A slurry pump's cast outlet ends in a flat face, 114 across, with a 76 mm passage. Round the passage lies a groove with a 105 × 2 O-ring, and inside it are three M6 threads on a 94 circle. On this face we need a fitting that takes a bought 4 inch camlock adapter with a male G4 thread, 28 long. Slurry at up to 3 bar flows through, and the discharge hose may drag sideways on the adapter with 500 N. The adapter is changed now and then, so the thread must stand that. 40 a year.

The screws lie inside the O-ring, so they have to be reached from within the fitting. That makes it a cup: an 8 mm floor with a 76 bore and three 6.6 holes, and above it a G4 thread wide enough for the M6 heads and a key.

The thread is 33 deep for the adapter's 28. The cup is 66 high, so 30 mm remain between adapter and floor and the heads stay clear. Outside it is 128, which leaves 7.5 mm of wall round the thread; a 5 mm bevel brings the foot down toward the casting's face.

Pressure within the O-ring pushes with 0.3 × 9,000 = 2.7 kN, and the hose's drag adds about 0.5 kN to the worst screw: 1.4 kN, easy for M6. I turn it from S235 hollow bar; if the thread wears, this cup is changed and not the casting.

The model, in CadQuery:

```python
"""Outlet socket. Z points up along its axis; its foot, on the casting's face, is at z = -53."""

import cadquery as cq

CLEAR = {6: 6.6, 8: 9, 10: 11, 12: 13.5, 16: 17.5}
PARTING_W = -53
NECK_TURN = 27
OUTLET_BORE = 76
OUTLET_PCD = 94
SOCKET_D = 128
SOCKET_TOP = 13
G4 = 113.03
G4_CORE = 110.2


socket = (
    cq.Workplane("XZ")
    .polyline([
        (OUTLET_BORE / 2, PARTING_W),
        (SOCKET_D / 2 - 5, PARTING_W),
        (SOCKET_D / 2, PARTING_W + 5),
        (SOCKET_D / 2, SOCKET_TOP - 1),
        (SOCKET_D / 2 - 1, SOCKET_TOP),
        (G4 / 2 + 1.5, SOCKET_TOP),
        (G4 / 2, SOCKET_TOP - 1.5),
        (G4 / 2, SOCKET_TOP - 33),
        (G4_CORE / 2, SOCKET_TOP - 33),
        (G4_CORE / 2, PARTING_W + 8),
        (OUTLET_BORE / 2, PARTING_W + 8),
    ])
    .close()
    .revolve(360, (0, 0), (0, 1))
)

socket_bolts = (
    cq.Workplane("XY", origin=(0, 0, PARTING_W))
    .polarArray(OUTLET_PCD / 2, -NECK_TURN, 360, 3)
    .circle(CLEAR[6] / 2)
    .extrude(9)
)

result = socket.cut(socket_bolts)
```
